The power switch of a pool cleaner is pressed through a rubber boot in the floor of its dry pod, and a bracket must hold the switch above the boot and at the same time clamp the boot watertight against 20 kPa; 20,000 are needed a year. From the switch's axis and the pod's floor, two bosses for 2.9 mm screws stand 15 mm to either side and 7 mm high, the boot's flange is 19 mm across and 2.5 mm thick, to be pressed to 2 mm, and the switch has an M7 bush with a 9 mm nut below. Across the line of the bosses there is 13 mm of room on one side and 14 mm on the other, and the button takes 6 N.

One screwed-down piece sets both the switch's height and the boot's squeeze, so the two can't drift apart. I mould it in flame-retardant ABS, as it sits close to a battery.

The plate is 3 mm thick and rests on the bosses, which act as a stop. A collar reaches 5 mm down from it and leaves 2 mm for the flange. The rubber is therefore squeezed by 20 %, however hard the screws are turned.

The collar is as wide as the flange, 19 mm, and hollow to about 14 mm, which clears the switch's nut at 10.4 mm over its corners. The bush passes a 7.2 mm hole.

The plate is 39 mm long and 13 mm wide, with a 19 mm disc over the collar, so it stays within the room on both sides.

The model, in OpenSCAD:

```openscad
// Switch holder.

$fn = 96;

CLEAR = 3.3;
POD_WALL = 3;
CUP_Z = 24;
CUP_FLOOR = CUP_Z + POD_WALL;
HOLDER_Z = 34;
HOLDER_T = 3;
HOLDER_YS = [-15, 15];
BOOT_FLANGE = 19;
BOOT_SQUEEZED = 2;
eps = 0.01;

function slope(angle) = tan(angle);

// A rib or pad, w by h with corners of radius r, that narrows upwards.
module block(w, h, length, r, draft) {
    hull()
        for (x = [-1, 1], y = [-1, 1])
            translate([x * (w / 2 - r), y * (h / 2 - r), 0])
                cylinder(r1 = r, r2 = r - length * slope(draft), h = length);
}

// On its bosses at z = 0; its collar presses the boot's flange onto the pod's floor.
module switch_holder() {
    reach = HOLDER_Z - CUP_FLOOR - BOOT_SQUEEZED;
    difference() {
        union() {
            block(13, 2 * HOLDER_YS[1] + 9, HOLDER_T, 4, 2);
            // The round middle and its collar
            rotate_extrude()
                polygon([
                    [0, 0],
                    [6.9, 0],
                    [7.1, -reach],
                    [BOOT_FLANGE / 2 - 0.2, -reach],
                    [BOOT_FLANGE / 2, 0],
                    [BOOT_FLANGE / 2 - HOLDER_T * slope(2), HOLDER_T],
                    [0, HOLDER_T]
                ]);
        }
        for (hole = [[HOLDER_YS[0], CLEAR], [HOLDER_YS[1], CLEAR], [0, 7.2]])
            translate([0, hole[0], -eps])
                cylinder(d = hole[1], h = HOLDER_T + 2 * eps);
    }
}

switch_holder();
```
